This part closes the rear of a fan-cooled motor and carries the rear ball bearing. 1,500 are needed a year. Positions run rearward from the end face of the aluminium motor frame.

- Frame: bore 119.82 mm H8, which must centre the part. Outside it is 128 mm across, with cooling fins in steps of 12 degrees, 3 mm thick at the root and reaching 73.5 mm from the axis.
- Three M5 tie bolts on a 68.5 mm radius, at 30, 150 and 270 degrees; their washers bear at 10 mm.
- Bearing: 6204-2RS C3, sealed on both sides, 47 mm outside, 14 wide, from 0.5 to 14.5 mm. It must float axially against a wave washer that works in a 2.5 mm gap behind it.
- Shaft: 18.5 mm, passing out to the fan, which begins at 26 mm.
- Fan cover: three radial M4 screws at 24, 144 and 264 degrees, at 5 mm, on seats 74.7 mm from the axis.
- Windings, up to 102 mm across, end 5 mm in front of the face.
- Load: 325 N radial, 90 N axial. Air is warm and carries steel dust.

The bearing must run true to the frame's bore, so its seat and the centring spigot should be cut in one chucking. Both therefore open toward the motor.

I cast the part in aluminium A356 in a gravity die, with 2 degrees of draft and at least 1 mm of stock on the turned faces, except the fan cover's seats: there the draft leaves only 0.6 mm at the rear edge. Before the die is cut, those three pads must start 76.1 mm from the axis, not 75.7 mm, to keep 1 mm as well. 1,500 a year pays for a simple die, and most surfaces stay as cast.

The spigot is 119.78 mm across and 3 mm long. The 47 mm H7 seat runs to 17 mm, which leaves 2.5 mm behind the bearing for the wave washer. A 4 mm floor backs the washer, with a 19.5 mm hole that clears the shaft by 0.5 mm all round. The hub ends at 21 mm, 5 mm short of the fan, and its wall is at least 5.5 mm round the bearing.

Between hub and rim the web is 4 mm thick. The rim is 10 mm deep, which gives the bolts their seats and room for the radial M4 holes, 9 mm deep.

The part in CadQuery (millimetres):

```python
"""Rear shield. z runs rearward from the frame's end face; FRAME_AT, REAR_AT and REAR_BEARING_AT count from 200 mm further forward."""

import cadquery as cq

CLEAR = {3: 3.2, 4: 4.5, 5: 5.5, 6: 6.6, 8: 9, 10: 10.5}
DRAFT, STOCK = 2, 1  # of the casting: degrees, and mm to turn off
FRAME_AT = 56
FRAME_L = 144
FRAME_R = 64
FIN_R = 73.5
FIN_ROOT = 3
FIN_PITCH = 12
FRAME_BORE = 119.82
REAR_SPIGOT = FRAME_BORE - 0.04
SPIGOT_L = 3
SPIGOT_BORE = 112
TIES = 3
TIE_R = 68.5
TIE_ANGLE = 30
LUG_R = 5.5
REAR_AT = FRAME_AT + FRAME_L
DISH_H, DISH_T, REAR_HUB_R, REAR_HUB_H, REAR_HOLE = 10, 4, 29, 21, 19.5
REAR_BEARING, REAR_BEARING_AT = (20, 47, 14), 200.5  # 6204-2RS C3
WAVE_FITTED = 2.5
REAR_SEAT = REAR_BEARING_AT - REAR_AT + REAR_BEARING[2] + WAVE_FITTED
COWL_T = 1
PADS = 3
PAD_R = 75.7
PAD_ANGLE = 24
PAD_SCREW = 5


def turned(*points):
    """A half section of (radius, z), revolved about z."""
    return cq.Workplane("XZ").polyline(points).close().revolve(360, (0, 0, 0), (0, 1, 0))


def stepped(start, *steps):
    """A round bar from z = start, in steps of (diameter, end)."""
    starts = [start, *(end for _, end in steps)]
    return turned((0, start), *[(d / 2, z) for (d, end), begin in zip(steps, starts) for z in (begin, end)], (0, starts[-1]))


def rear_shield_casting():
    floor, seat = REAR_SEAT - STOCK, REAR_BEARING[1] / 2 - 1.5

    # a thin plate whose top face is the outline of the rim
    rim = (
        cq.Workplane("XY", origin=(0, 0, -STOCK))
        .circle(FRAME_R)
        .extrude(-1)
        .polarArray(TIE_R - 5, TIE_ANGLE, 360, TIES)
        .slot2D(10 + 2 * LUG_R, 2 * LUG_R)
        .extrude(-1)
        .polarArray(FRAME_R, PAD_ANGLE, 360, PADS)
        .rect(2 * (PAD_R - FRAME_R), 11)
        .extrude(-1)
    )
    for i in range(PADS):
        first = PAD_ANGLE + i * 360 / PADS + 2 * FIN_PITCH
        rim = (
            rim.polarArray(FRAME_R, first, 6 * FIN_PITCH, 7)
            .rect(2 * (FIN_R - FRAME_R), FIN_ROOT + 0.5)
            .extrude(-1)
        )
    dish = rim.faces(">Z").wires().toPending().extrude(DISH_H + STOCK, combine=False, taper=DRAFT)

    hub = (
        cq.Sketch()
        .polygon([
            (0, -SPIGOT_L - STOCK), (REAR_SPIGOT / 2 + STOCK, -SPIGOT_L - STOCK), (FRAME_R - 0.5, -STOCK), (FRAME_R - 2, DISH_H),
            (REAR_HUB_R + 1, DISH_H), (REAR_HUB_R, REAR_HUB_H), (0, REAR_HUB_H), (0, -SPIGOT_L - STOCK),
        ])
        .vertices(cq.selectors.BoxSelector((REAR_HUB_R - 2, 0, -1), (REAR_HUB_R + 2, REAR_HUB_H + 1, 1)))
        .fillet(3)
    )
    room = (
        cq.Sketch()
        .polygon([
            (REAR_HUB_R, -SPIGOT_L - STOCK), (SPIGOT_BORE / 2, -SPIGOT_L - STOCK), (SPIGOT_BORE / 2 - 0.5, DISH_H - DISH_T),
            (REAR_HUB_R + 0.5, DISH_H - DISH_T), (REAR_HUB_R, -SPIGOT_L - STOCK),
        ])
        .polygon([
            (0, -SPIGOT_L - STOCK), (seat, -SPIGOT_L - STOCK), (seat - 1, floor), (0, floor), (0, -SPIGOT_L - STOCK),
        ])
        .vertices(cq.selectors.BoxSelector((1, 0, -1), (SPIGOT_BORE / 2, REAR_HUB_H, 1)))
        .fillet(3)
    )
    return (
        dish
        .union(cq.Workplane("XZ").placeSketch(hub).revolve(360, (0, 0, 0), (0, 1, 0)))
        .cut(cq.Workplane("XZ").placeSketch(room).revolve(360, (0, 0, 0), (0, 1, 0)))
    )


tie_holes = (
    cq.Workplane("XY", origin=(0, 0, -SPIGOT_L))
    .polarArray(TIE_R, TIE_ANGLE, 360, TIES)
    .circle(CLEAR[5] / 2)
    .extrude(SPIGOT_L + REAR_HUB_H)
)
pad_hole = cq.Workplane("YZ", origin=(PAD_R - COWL_T, 0, PAD_SCREW)).circle(2).extrude(-9)

result = (
    rear_shield_casting()
    .intersect(stepped(-SPIGOT_L, (REAR_SPIGOT, 0), (2 * (PAD_R - COWL_T), REAR_HUB_H)))
    .cut(stepped(-SPIGOT_L, (REAR_BEARING[1], REAR_SEAT), (REAR_HOLE, REAR_HUB_H)))
    .cut(tie_holes)
)
for i in range(PADS):
    result = result.cut(pad_hole.rotate((0, 0, 0), (0, 0, 1), PAD_ANGLE + i * 360 / PADS))
```
